Front half of a sewing table's top. Sizes in mm from the needle hole: x right, y back, z up from the work surface.
- Supports cloth from x -900 to 1,300 and forward to y -600; meets the rear half at y 80.
- An iron bed lies flush in it: x -165 to 85 within y ±100, and x 85 to 1,056 within y ±160.
- A 3 mm plastic sheet lies flush: x -470 to 84, from y -597 back past the joint.
- Rests on 50 mm wide rails, tops at z -44. Screws of 6.3 come up through them at y -380 (x -540, 50, 640, 1,230) and y -135 (x -540, -230, 1,230).
- Screws of 4.2: from below at y -570, x -604, -516, 886, 974; from above at (1,081, -317) and (1,050, -286).
- A 5 mm cable passes at (1,100, -267).
- 500 N on the front edge.
- 20 a year.

The top must be flat, take wood screws and lie level with an iron bed. Plywood does this without inserts. Two 24 mm sheets are glued and faced to 44 mm, the height from rails to work surface.

The front edge overhangs its rail by 202 mm. With 500 N spread over 300 mm of width and 41 mm left under the sheet's recess, bending gives 101,000 / 84,000 = 1.2 MPa, which is little for plywood.

One routing set-up cuts outline, bed opening and recess. The opening leaves 1 mm round the bed, the recess 0.5 mm round the sheet. The outer corners have a 20 mm radius.

Pilot holes for the rail screws are 4.5 mm wide and 33 mm deep, drilled from below, so 8 mm of wood stays under the recess. The smaller screws get 3 mm pilots. The cable hole is 11 mm. Lacquer seals the wood.

CAD program (CadQuery, mm):

```python
"""Front board."""

import math
import cadquery as cq

SIDES = (-1, 1)
CLEAR = {3: 3.4, 4: 4.5, 5: 5.5, 6: 6.6, 8: 9, 10: 11}
TABLE_X, TABLE_Y, TABLE_T, TABLE_SEAM = (-950, 1350), (-607, 700), 44, 80
SHEET_X, SHEET_Y, PLATE_T = (-470, 84), (-597, 405), 3
TABLE_RAIL_Y, BED_RAIL_Y = (-380, 500), 135
TABLE_RAIL_SCREWS, BED_RAIL_SCREWS = (-540, 50, 640, 1230), (-540, -230, 1230)
TABLE_SCREWS = [(x, TABLE_RAIL_Y[0]) for x in TABLE_RAIL_SCREWS] + [(x, -BED_RAIL_Y) for x in BED_RAIL_SCREWS]
STOP_X = (-560, 930)
STOP_Y = (-600, -540)
STOP_LUG = 44
STOP_SCREWS = [(x + s * STOP_LUG, sum(STOP_Y) / 2) for x in STOP_X for s in SIDES]
BED_X = (-165, 1056)
BED_STEP = 85
BED_HALF = 160
BED_NOSE_HALF = 100
BED_GAP = 1
SCREEN_AT = (1040, -327)
SCREEN_TURN = -45
SCREEN_SCREW_X = 22
SCREEN_HOLE = (1100, -267)


def polar(point, length, angle):
    return point[0] + length * math.cos(math.radians(angle)), point[1] + length * math.sin(math.radians(angle))


def front_block(x0, x1, y0, y1, z0, z1, radius):
    """A block with its two front corners rounded."""
    return (
        cq.Workplane("XY", origin=(x0, y0, z0))
        .box(x1 - x0, y1 - y0, z1 - z0, centered=False)
        .edges("|Z and <Y")
        .fillet(radius)
    )


def bed_opening(gap):
    """The part of the bed's outline in front of the seam, widened by gap."""
    corners = [
        (BED_X[0] - gap, -BED_NOSE_HALF - gap, 8),
        (BED_STEP - gap, -BED_NOSE_HALF - gap, 3),
        (BED_STEP - gap, -BED_HALF - gap, 10),
        (BED_X[1] + gap, -BED_HALF - gap, 10),
    ]
    points = [(x, y) for x, y, r in corners]
    opening = (
        cq.Workplane("XY")
        .polyline(points + [(BED_X[1] + gap, TABLE_SEAM), (BED_X[0] - gap, TABLE_SEAM)])
        .close()
        .extrude(-TABLE_T)
    )
    for x, y, r in corners:
        opening = opening.edges("|Z").edges(cq.selectors.NearestToPointSelector((x, y, -TABLE_T / 2))).fillet(r)
    return opening


SCREEN_SCREWS = [polar(polar(SCREEN_AT, s * SCREEN_SCREW_X, SCREEN_TURN), 36, SCREEN_TURN + 90) for s in SIDES]

top = cq.Workplane("XY")
underside = cq.Workplane("XY", origin=(0, 0, -TABLE_T))

board = (
    front_block(*TABLE_X, TABLE_Y[0], TABLE_SEAM, -TABLE_T, 0, 20)
    .cut(bed_opening(BED_GAP))
    .cut(front_block(SHEET_X[0] - 0.5, SHEET_X[1] + 0.5, SHEET_Y[0] - 0.5, TABLE_SEAM, -PLATE_T, 0, 8.5))
    .cut(underside.pushPoints(TABLE_SCREWS).circle(4.5 / 2).extrude(33))
    .cut(top.pushPoints(SCREEN_SCREWS).circle(3 / 2).extrude(-27))
    .cut(underside.pushPoints(STOP_SCREWS).circle(3 / 2).extrude(20))
    .cut(top.pushPoints([SCREEN_HOLE]).circle(CLEAR[10] / 2).extrude(-TABLE_T))
)

result = board
```
